- Front wall of a toy tank's turret, which also steadies the gun barrel.
- Heights are above the deck, in mm.
- Two turret sides, 40.5 apart. Each has a slot 10.2 × 2.2 centred at height 16.7 and leaning back 14°, with a 2 × 6 tapping screw through its middle.
- Barrel: 5 across, square to this wall, central between the two slots. It slides through during assembly.
- The barrel is fixed again 30 behind the wall. A child may lift the toy, 2.6 N, by the barrel's tip 80 in front.
- The deck lies below, at height 0.
- The hatch's front edge swings down to height 30.5 above the wall and must pass freely.
- 20,000 a year; indoor use.

The worst load is the lift by the barrel. With the tail held 30 behind, the hole takes 2.6 × (80 + 30) / 30 = 9.5 N. Spread over a 5 barrel in 2 mm of wood, that is about 1 MPa, so laser-cut 2 mm plywood needs no bush.

The hole is 5.2, which lets the dowel slide through yet keeps it steady. It sits on the line between the two tabs, so the load goes straight out to the sides.

Height is set from both ends. The wall reaches 16.5 below the hole's centre and 13.5 above it. Leaning at 14°, it clears the deck by about 0.4 and the hatch's swing by about 0.5.

The tabs are 10 wide and 1.8 long. Each has a 1.3 slit, running 5 behind the shoulder, for the screw's thread.

The model, in CadQuery:

```python
"""Turret front, drawn flat. y runs up the wall from the hole's centre, which sits 16.7 above the deck."""

import cadquery as cq

PLY = 2
TAB = 10
TAB_REACH, TAB_LEAD = PLY - 0.2, 0.4  # a tab ends below the face, so that the screw draws its shoulder tight
SLOT_PLAY = 0.2  # of the barrel in its hole; the tabs have as much in the sides' slots
SLIT, SLIT_DEPTH = 1.3, 5
TURRET_INSIDE = 40.5
FRONT_WALL_BELOW, FRONT_WALL_ABOVE = 16.5, 13.5  # the lid's front edge swings over it
BARREL_D = 5

width = TURRET_INSIDE
below = FRONT_WALL_BELOW
above = FRONT_WALL_ABOVE
hole = BARREL_D + SLOT_PLAY

# one bar across the plate makes the tabs on both edges
tabs = (
    cq.Workplane("XY")
    .rect(width + 2 * TAB_REACH, TAB)
    .extrude(PLY)
    .edges("|Z")
    .chamfer(TAB_LEAD)
)
slits = (
    cq.Workplane("XY")
    .pushPoints([(width / 2, 0), (-width / 2, 0)])
    .rect(2 * SLIT_DEPTH, SLIT)
    .extrude(PLY)
)
barrel = cq.Workplane("XY").circle(hole / 2).extrude(PLY)

result = (
    cq.Workplane("XY")
    .center(0, (above - below) / 2)
    .rect(width, below + above)
    .extrude(PLY)
    .union(tabs)
    .cut(slits)
    .cut(barrel)
)
```
